- Seals one end of a piston against air from the cap's side only.
- The bore is 32 mm. Along one side, its wall is a flexible band that closes a slot, so the seal runs over two fine seams.
- The piston's neck is 24 mm across. Behind the seal stands a wear ring, 31.8 mm across, with edges bevelled 0.4 mm; in front, a retaining flange of 29 mm. Between them is 4.5 mm.
- Pressure: 2 to 8 bar, with peaks near 42 bar while the piston brakes.
- Speed up to 3 m/s, 5,000 km of travel, 5 to 60 °C.
- Friction counts: the whole drive may lose only 62 N.
- 6,000 a year.

Air comes from one side, so a cup with two lips open toward the cap suits: pressure spreads the lips, and without it they press only lightly, which keeps friction low. Polyurethane resists wear and can follow the seams of the band.

The outer lip is 32.6 mm across, 0.3 mm a side larger than the bore, and touches first on a land 0.4 mm long. The cone behind the land is wider than the bore too, for another 1.9 mm, so under pressure up to 2.3 mm of the lip lies on the wall. At 6 bar that presses with at most π × 32 × 2.3 × 0.6 = 139 N; greased, at a friction of about 0.2, it costs up to 28 N of the drive's 62 N. The inner lip is 23.3 mm and grips the 24 mm neck. Both meet in a heel 1.6 mm thick. The heel's back is 31.5 mm across, clear of the bore, and overhangs the wear ring's flat face, which ends at 31 mm. At 42 bar the heel can be pushed into the ring's bevel, where the gap is 0.5 mm a side at the mouth, but 0.4 mm further back it closes to 0.1 mm.

At 4.3 mm high the seal has 0.2 mm of play between its neighbours, so the flange never clamps the lips.

It is injection moulded, parted at the heel and gated on its back. Both lips form in one piece of steel and are stripped out of it, so no seam crosses a sealing edge.

CAD program (build123d, mm):

```python
"""Cup seal."""

from build123d import *

BORE = 32
NECK_D = 24
NECK_L = 11.5
WEAR_RING_L = 7
CUP_LIP, CUP_LAND = 3.8, 0.4


def upward(face):
    return face if face.normal_at().Z > 0 else -face


def outline(corners):
    """A face from corners (x, y) or (x, y, radius)."""
    with BuildSketch(mode=Mode.PRIVATE) as sketch:
        with BuildLine():
            Polyline(*[c[:2] for c in corners], close=True)
        make_face()
        for x, y, r in (c for c in corners if len(c) > 2):
            fillet(sketch.vertices().sort_by_distance((x, y, 0))[0], r)
    return upward(sketch.sketch.face())


def turned(profile):
    """A body of revolution about Z from corners (radius, z)."""
    with BuildPart(mode=Mode.PRIVATE) as body:
        revolve(Plane.XZ * outline(profile), Axis.Z)
    return body.part


inside, r, high = NECK_D / 2, BORE / 2, NECK_L - WEAR_RING_L - 0.2
with BuildPart() as seal:
    add(turned([(inside + 0.1, 0), (r - 0.25, 0), (r + 0.3, CUP_LIP - CUP_LAND), (r + 0.3, CUP_LIP), (r - 0.5, high), (r - 1.5, 1.6, 0.4), (inside + 1.5, 1.6, 0.4), (inside + 0.5, high), (inside - 0.35, CUP_LIP)]))

result = seal.part
```
